The pin of a tyre valve core links the air chuck to the sealing cup, and the spring lifts both through it. Heights are in mm above the cup's shelf, with the valve shut.

- Cup: blind well, bore 1.15, bottom 3.25 below the shelf. It is crimped to 0.9 across inside, between 1.5 and 2.0 below.
- Rubber washer, 0.85 thick, lies on the shelf. The pin must hold it down by 0.1 and push it off its seat.
- Barrel: throat 1.85, then a 2.6 bore.
- Spring: 1.8 inside, 2.4 outside, top at 9.25; pushes up with 2.2 to 4.2 N and must stay centred.
- Bridge: hole 1.3 with a 1.4 mouth, top at 11.95. The pin stops on it after 2.9 of travel.
- Chuck end: 1.63 to 1.93 across, top at 15.95.
- Loads: thumb 100 N on top; up to 15 N pulling the cup off.
- Salt and water, -40 to 100 °C. 20 million a year.

Collar, wings and head are all wider than the bridge's hole, so the pin can't be finished before assembly. It is cold headed from C260 brass wire with only its collar, then the waist is rolled and the pin nickel plated. The plain end goes up through the bridge, and the wings are pinched and the head upset after that.

The shank is 1.1, which slips into the well with 0.05 of play, and the tail bottoms there. That places the collar 0.75 above the shelf, so it sinks 0.1 into the washer. At 1.6 the collar passes spring and throat, and its conical top steers it back into the throat. The waist is 0.9, to match the crimp: 15 N / 0.636 mm² = 24 MPa.

The wings span 2.45, to cover the spring's coil, and are 0.4 thick. A 1.7 pilot under them centres the top coil. The head is 1.75 across, and its flare matches the bridge's mouth.

The model, in CadQuery:

```python
"""Pin. Heights here start at the outside of the cup's tip, 3.4 below the cup's shelf."""

import cadquery as cq

MARK_W, MARK_DEPTH = 0.1, 0.03  # the rings that the forming tools leave on the pin
GUIDE_D = 1.3
GUIDE_EDGE = 0.05
GUIDE_MOUTH = GUIDE_D + 2 * GUIDE_EDGE
WASHER_T = 0.85
COLLAR_BITE = 0.1
WALL = 0.15
WELL_D = 1.45
WELL_L = 3.25
CRIMP_FLATS, CRIMP_CORNERS = 1.2, 1.6
CRIMP_AT, CRIMP_L, CRIMP_CATCH, CRIMP_RAMP = 1.4, 0.5, 0.3, 0.65  # the steep end of the dents holds the pin against the spring
SHELF_AT = WELL_L + WALL
WELL_PLAY = 0.05  # before the crimp
PIN_D, PIN_TOP = WELL_D - 2 * WALL - WELL_PLAY, 19.35
KNOB_D, KNOB_H, KNOB_FLARE, KNOB_FLAT_D = 1.75, 1.1, 0.15, 1.2  # meets the air chuck: 1.63 to 1.93 across in the standard
DISH_D, DISH_DEPTH = 1.0, 0.03
RINGS, RING_AT, RING_PITCH = 6, 16.85, 0.22
WING_AT, WING_SPAN, WING_T, WING_H = 12.65, 2.45, 0.4, 0.3
PILOT_W, PILOT_H = 1.7, 0.25  # centres the spring's top coil under the wings
PINCH_RAMP = 0.3  # the slope at each end of the pinch
SWELL_D, SWELL_H = 1.2, 0.3
COLLAR_D, COLLAR_H, COLLAR_CONE = 1.6, 0.3, 0.4  # passes spring and throat; keeps the washer in the cup and pulls it off the seat
TAIL_LEAD = 0.3  # the tail bottoms in the well, which sets the collar's bite
WAIST_D = CRIMP_FLATS - 2 * WALL  # the crimp bites into this waist
COLLAR_AT = SHELF_AT + WASHER_T - COLLAR_BITE
SUNK = (PIN_D - WAIST_D) / (CRIMP_CORNERS - CRIMP_FLATS)  # the share of each dent's slope that lies in the pin
WAIST = [(PIN_D, CRIMP_AT - SUNK * CRIMP_CATCH), (WAIST_D, CRIMP_AT), (WAIST_D, CRIMP_AT + CRIMP_L), (PIN_D, CRIMP_AT + CRIMP_L + SUNK * CRIMP_RAMP)]
PIN_FOOT = [(0, WALL), (PIN_D - 2 * TAIL_LEAD, WALL), (PIN_D, WALL + TAIL_LEAD)]
COLLAR = [(PIN_D, COLLAR_AT), (COLLAR_D - 2 * COLLAR_BITE, COLLAR_AT), (COLLAR_D, COLLAR_AT + COLLAR_BITE),
          (COLLAR_D, COLLAR_AT + COLLAR_H), (PIN_D, COLLAR_AT + COLLAR_H + COLLAR_CONE)]


def half(*points):
    """(diameter, z) points as the corners of a half section."""
    return [(d / 2, z) for d, z in points]


knob, pilot, tip = PIN_TOP - KNOB_H, WING_AT - PILOT_H, WING_AT + WING_H
foot, swell = pilot - PINCH_RAMP, tip + PINCH_RAMP

# Rings from the jaws that grip the shank while the knob is upset.
marks = []
for ring in range(RINGS):
    z = RING_AT + ring * RING_PITCH
    marks += [(PIN_D, z - MARK_W / 2), (PIN_D - 2 * MARK_DEPTH, z), (PIN_D, z + MARK_W / 2)]

pin = (
    cq.Workplane("XZ")
    .polyline(half(
        (KNOB_FLAT_D, PIN_TOP), (DISH_D + 2 * DISH_DEPTH, PIN_TOP), (DISH_D, PIN_TOP - DISH_DEPTH), (0, PIN_TOP - DISH_DEPTH),
        *PIN_FOOT, *WAIST, *COLLAR, (PIN_D, tip), (SWELL_D, swell), (SWELL_D, swell + SWELL_H), (PIN_D, swell + SWELL_H),
        *marks, (PIN_D, knob - KNOB_FLARE), (GUIDE_MOUTH, knob)))
    .threePointArc(*half((KNOB_D, knob + KNOB_H / 2), (KNOB_FLAT_D, PIN_TOP)))
    .close()
    .revolve(360, (0, 0, 0), (0, 1, 0))
)

# The pinch flattens the shank from both sides.
pinch = (
    cq.Workplane("YZ")
    .polyline(half((SWELL_D, foot), (SWELL_D, swell), (WING_T, tip), (WING_T, pilot)))
    .close()
    .extrude(PIN_D, both=True)
)
pin = pin.cut(pinch).cut(pinch.mirror("XZ"))

# Its metal spreads into two wings, which carry the spring, and the pilot under them.
wings = (
    cq.Workplane("XZ")
    .polyline(half((0, foot - PINCH_RAMP), (PILOT_W, pilot), (PILOT_W, WING_AT), (WING_SPAN, WING_AT), (WING_SPAN, tip), (PIN_D, swell), (0, swell)))
    .mirrorY()
    .extrude(WING_T / 2, both=True)
)

result = pin.union(wings)
```
